In a small rover's gearbox, the last gear is plastic and its shaft is a smooth steel hexagon. A small piece has to join them.

- Shaft: 2.6 mm across flats, 3.0 mm over corners.
- Gear: its face has a hexagon pocket, 9.1 mm across flats and 2.4 mm deep. A notch 3.6 mm wide opens the pocket from one flat outward.
- Along the shaft, from the pocket's floor: the rim of a bearing at 5.2 mm. Both ends of the piece may rub.
- Torque up to 150 mN·m at stall, both ways.
- Axial force up to 55 N, when a wheel is pushed onto the shaft or pulled off it. The shaft must not shift.
- The shaft's place is set at assembly, with hand tools, and must stay adjustable.
- Yearly need: 4,000.

The pocket takes torque on a hexagon, so I start from brass hexagon bar, 9 mm across flats. It is sawn, faced and drilled, and the flats need no machining. Brass cuts fast and holds a small thread, which the plastic gear would not.

The length is 5 mm. That fills the room up to the bearing's rim and leaves 0.2 mm of play. The bore is a plain 3.1 mm, so the hexagon shaft slides through on its corners.

An M2.5 grub screw passes through the middle of one flat and presses on a flat of the shaft. It lies in line with the pocket's notch, so it can be reached there. A flat on the shaft is 1.5 mm wide, so at stall the screw must resist about 150 / 0.75 = 200 N. The wall gives it nearly 3 mm of thread, about six turns. The screw also holds the shaft against the 55 N push. Both bore ends have a lead-in of 0.3 mm.

The model, in CadQuery:

```python
"""Gear hub."""

import math

import cadquery as cq

LEAD_IN = 0.3
HUB_AF, HUB_L, HUB_BORE = 9, 5, 3.1
GRUB_D = 2.5


def bore_through(d, length, lead_in=LEAD_IN):
    """Half the section of a bore up z, with a lead-in at both ends."""
    r = d / 2
    return [(0, 0), (r + lead_in, 0), (r, lead_in), (r, length - lead_in), (r + lead_in, length), (0, length)]


bore = (
    cq.Workplane("XZ")
    .polyline(bore_through(HUB_BORE, HUB_L))
    .close()
    .revolve(360, (0, 0, 0), (0, 1, 0))
)
grub = cq.Workplane("XZ", origin=(0, 0, HUB_L / 2)).circle(GRUB_D / 2).extrude(-HUB_AF)

hub = (
    cq.Workplane("XY")
    .polygon(6, HUB_AF / math.cos(math.pi / 6))
    .extrude(HUB_L)
    .cut(bore)
    .cut(grub)
)

result = hub
```
